- Job: clamp the middle of a double lock bar to its mounting plate, and carry one end of a removable cover.
- Datum, in mm: x to the left from this part's face at the bar's middle, y rearward from the centreline, z from the bar's back.
- Channel: 36 wide, floor at z 4; 38.6 wide from z 23 to its top at z 25. A twin part stands 0.3 away at the middle; a circuit board starts at x 12.8.
- Bolt: M5 x 30, button head 9.5 x 2.75, along y at x 6, z 13.5, into a thread from y 21 to 27; 6 kN of preload; turned by a key from the front.
- Side screws: two M3 from the front, x 10, z 7 and 20, reaching 5 deep.
- Cover: 38 wide, 2 thick, flush with z 25, from x 2.3 onward. Its M3 screw stands at x 7, y 0 and reaches down to z 17.
- Indoors; 20,000 a year.

Three screws and a bolt share a short block, so their depths decide the layout. The bolt head seats at y -3.7 in a 10 mm bore, which puts 5.3 mm of the bolt into the plate. The cover screw comes down at y 0, behind that bore. Its hole opens into the 5.8 mm bolt hole, but its tip stops at z 17, 1 mm clear of the bolt.

The top is cut down to z 23 to seat the cover. A lip 2 mm long stays at full height and fills the bar's face between the two covers.

The body is 35.95 mm wide for a 36 mm seat. The bolt draws it to the rear wall while the side screws hold it to the front one, and any play between them would load the screws. The M3 side threads are 6 mm deep in 8 mm holes, so the tap has room to run out.

6061-T6 suits the threads and the 135 MPa under the bolt head. The block is sawn from an extrusion, milled, tapped and anodised.

The part in OpenSCAD (millimetres):

```openscad
// Left centre block. Here x runs to the right, so the block lies at negative x; the brief counts x to the left.

$fn = 96;

WIDTH = 42;
HEIGHT = 25;
EDGE_R = 0.4;
GAP = 0.3;
FLANGE_W = 38;
FLOOR = 4;
COVER_T = 2;
LEDGE_Z = HEIGHT - COVER_T;
FLANGE_Z = LEDGE_Z + GAP;  // from here up, the lip is FLANGE_W wide
PITCH = 0.5;  // M3
BLOCK_L = 12.5;
BLOCK_LIP = 2;
SEAT_W = 36;
SEAT_PLAY = 0.05;
BLOCK_W = SEAT_W - SEAT_PLAY;
BOLT_IN = 6;
BOLT_Z = 13.5;
BOLT_HOLE = 5.8;
BOLT_BORE = 10;
BOLT_SEAT_Y = -3.7;
SCREW_IN = 10;
SCREW_Z = [7, 20];
COVER_SCREW_IN = 7;
THREAD_DEPTH = 6;
DRILL_DEPTH = 8;
eps = 0.01;

// It runs from x = 0 toward hand. A centre block has a seat for the cover.
module block_section(hand) {
    polygon([
        [0, FLOOR],
        [hand * BLOCK_L, FLOOR],
        [hand * BLOCK_L, LEDGE_Z],
        [0, LEDGE_Z]
    ]);
    // lip, with rounded top edges
    hull() {
        polygon([
            [0, FLOOR],
            [hand * BLOCK_LIP, FLOOR],
            [hand * BLOCK_LIP, LEDGE_Z],
            [0, LEDGE_Z]
        ]);
        for (x = [EDGE_R, BLOCK_LIP - EDGE_R])
            translate([hand * x, HEIGHT - EDGE_R])
                circle(r = EDGE_R);
    }
}

// Counterbored hole from the front face, toward +y.
module cbore_hole(d, bore_d, bore_depth, depth) {
    rotate([-90, 0, 0]) {
        translate([0, 0, -eps])
            cylinder(d = d, h = depth + eps);
        translate([0, 0, -eps])
            cylinder(d = bore_d, h = bore_depth + eps);
    }
}

hand = -1;

difference() {
    rotate([90, 0, 0])
        linear_extrude(height = FLANGE_W, center = true)
            block_section(hand);

    for (side = [-1, 1])
        translate([-BLOCK_L - eps, side * WIDTH / 2 - (WIDTH - BLOCK_W) / 2, 0])
            cube([2 * (BLOCK_L + eps), WIDTH - BLOCK_W, FLANGE_Z]);

    translate([hand * BOLT_IN, -BLOCK_W / 2, BOLT_Z])
        cbore_hole(BOLT_HOLE, BOLT_BORE, BLOCK_W / 2 + BOLT_SEAT_Y, BLOCK_W + eps);

    for (z = SCREW_Z)
        translate([hand * SCREW_IN, -BLOCK_W / 2, z])
            cbore_hole(3 - PITCH, 3, THREAD_DEPTH, DRILL_DEPTH);  // M3

    translate([hand * COVER_SCREW_IN, 0, BOLT_Z])
        cylinder(d = 3, h = LEDGE_Z - BOLT_Z + eps);  // M3
}
```
